A small propeller has two folding blades that swing on posts of its hub. Please design the plate that keeps them on the posts and ties the post ends together.

Take the rotor's axis as datum. The posts are 3 mm across, stand 5.8 mm either side of the axis, and end level with a central column 4.7 mm across, which has a 2.6 mm hole in its top. The plate lies on these three faces. Each post takes a countersunk 1.4 mm screw with a 2.5 mm head. The hub below is 17.8 mm long and 6.2 mm wide with round ends. Each blade's eye is 6.1 mm across and must stay covered.

At full throttle, 8,500 rpm, each blade pulls outward with 17 N, shared between the post's two ends, and lifts 0.44 N. Balance matters. We need 800,000 a year.

The plate takes roughly half of each blade's pull, some 8 N at either end, and the two pulls oppose each other along its length. That is little for 1.2 mm of PA6, which I choose because it is tough when a blade strikes something. It is injection moulded.

The outline repeats the hub's, 17.8 x 6.2 mm with round ends, so it covers both eyes and adds no edge for a blade to catch on. It is symmetrical about the axis, which keeps the rotor balanced and lets the assembler fit it either way round.

The screws sit in 90° countersinks, 2.7 mm across at the top. These use 0.6 mm of the thickness and leave 0.6 mm under the heads. The middle hole continues the column's 2.6 mm one. A 0.25 mm chamfer takes the sharp edge off the upper face.

CAD program (build123d, mm):

```python
"""Hub cap."""

import math
from types import SimpleNamespace as Sizes
from build123d import *

DRAFT = 1.0
SMALL = Sizes(d=1.4, pilot=1.1, clear=1.6, head=2.7, head_high=1.15, well=3.0, boss=3.2)  # thread-forming screws
HUB = Sizes(pivot=5.8, wide=6.2, low=11.8, plate=1.3, post=3.0, post_high=3.0, column=4.7, cap=1.2, eye=2.6, swing=110, flutes=(65, 115, 245, 295))


def outline(points, inset=0.0, level=0.0, on=Plane.XY):
    """The face within anticlockwise points (x, y, corner radius), moved in by inset."""
    corners, ends = [Vector(p[0], p[1], level) for p in points], []
    for k, here in enumerate(corners):
        a, b = (here - corners[k - 1]).normalized(), (corners[(k + 1) % len(corners)] - here).normalized()
        turn = math.atan2(a.cross(b).Z, a.dot(b))
        inward = (Vector(-a.Y, a.X) + Vector(-b.Y, b.X)).normalized()
        here += inward * (inset / math.cos(turn / 2))
        r = points[k][2] if len(points[k]) > 2 else 0
        r = r and max(r - math.copysign(1, turn) * inset, 0.15)
        run = r * abs(math.tan(turn / 2))
        ends.append((here - a * run, here + inward * math.copysign(r / math.cos(turn / 2) - r, turn), here + b * run, r))
    edges = []
    for (start, middle, end, r), following in zip(ends, ends[1:] + ends[:1]):
        edges += [Edge.make_three_point_arc(start, middle, end)] if r else []
        edges += [Edge.make_line(end, following[0])] if (following[0] - end).length > 1e-4 else []
    return Face(Wire(edges)).transform_shape(on.reverse_transform)


def oblong(x0, x1, y0, y1, r=0.0):
    (x0, x1), (y0, y1) = sorted((x0, x1)), sorted((y0, y1))
    return [(x0, y0, r), (x1, y0, r), (x1, y1, r), (x0, y1, r)]


def lean(height, draft=DRAFT):
    return abs(height) * math.tan(math.radians(draft))


def blend(levels, on=Plane.XY):
    """A ruled solid through levels (height, points, inset)."""
    return Solid.make_loft([outline(points, inset, level, on).outer_wire() for level, points, inset in levels], ruled=True)


def pad(points, root, tip, inset=0.0, draft=DRAFT, edge=0.0, on=Plane.XY):
    """An extrusion that narrows by its draft from root to tip, with a chamfer round the tip."""
    if not draft and not edge:
        return Solid.extrude(outline(points, inset, root, on), on.z_dir * (tip - root))
    knee, less = tip - math.copysign(edge, tip - root), inset + lean(tip - root, draft)
    return blend([(root, points, inset), (knee, points, less)] + [(tip, points, less + edge)] * bool(edge), on)


HUB_PLAN = oblong(-HUB.pivot - HUB.wide / 2, HUB.pivot + HUB.wide / 2, -HUB.wide / 2, HUB.wide / 2, HUB.wide / 2)

with BuildPart() as cap:
    add(pad(HUB_PLAN, 0, HUB.cap, draft=0, edge=0.25))
    with Locations((0, 0, HUB.cap)):
        Hole(HUB.eye / 2)
        with GridLocations(2 * HUB.pivot, 0, 2, 1):
            CounterSinkHole(SMALL.clear / 2 - 0.05, 1.35, counter_sink_angle=90)

result = cap.part
```
